The blade of a fibre cleaver must be raised or lowered by hundredths of a millimetre as it wears. Its bracket is a lever on a pivot, and this small adjuster moves the lever's far end.

- It turns in a reamed blind bore, 5 mm across and 3 mm deep.
- It works in a fork in the bracket, 3.5 mm wide, in a plate 3.6 mm thick that lies on the bore's face.
- The fork is 25.6 mm from the pivot; the blade is 7.4 mm from it, on the same side.
- The blade needs 0.2 mm of travel each way.
- Lost motion at the blade from this part's two fits: at most 0.02 mm.
- The user turns it with a small screwdriver from the fork's side, and must see which way it points. Nothing may stand out of the plate.
- Separate screws lock the bracket. If they slip, the fork pushes with up to 23 N.

Yearly need: 4,000.

The lever divides the adjuster's movement by 25.6 / 7.4 = 3.5, so 0.2 mm at the blade needs 0.7 mm at the fork. That is the offset between the two diameters.

The journal is 4.98 mm across and 2.9 mm long, so it does not touch the bore's floor. The crank is 3.48 mm across and 3.4 mm long, and ends 0.2 mm below the plate's face. The two fits have 0.02 mm of play each, which the lever reduces to 0.04 / 3.5 = 0.011 mm at the blade.

I turn it from brass C360, the crank on an offset centre. Brass turns smoothly against both neighbours without grease, and 23 N on the crank's 9.5 mm² is only 2.4 MPa in shear.

The screwdriver slot, 1 mm wide and deep, is milled along the line of the offset, so it shows the setting's angle; the fork's height tells up from down.

The part in CadQuery (millimetres):

```python
"""Eccentric."""

import cadquery as cq

CLOSE = 0.01  # off the radii of journal and crank: these fits set the blade's height
SLOT_W, SLOT_DEPTH = 1, 1  # for a screwdriver
THROW = 0.7
JOURNAL_D = 5
JOURNAL_L = 3
CRANK_D = 3.5
CRANK_L = 3.4

journal = cq.Workplane("XY").circle(JOURNAL_D / 2 - CLOSE).extrude(-(JOURNAL_L - 0.1))
crank = cq.Workplane("XY").center(THROW, 0).circle(CRANK_D / 2 - CLOSE).extrude(CRANK_L)
slot = (  # for a screwdriver
    cq.Workplane("YZ")
    .center(0, CRANK_L)
    .slot2D(2 * SLOT_DEPTH, SLOT_W, 90)
    .extrude(JOURNAL_D, both=True)
)
eccentric = journal.union(crank).cut(slot)

result = eccentric
```
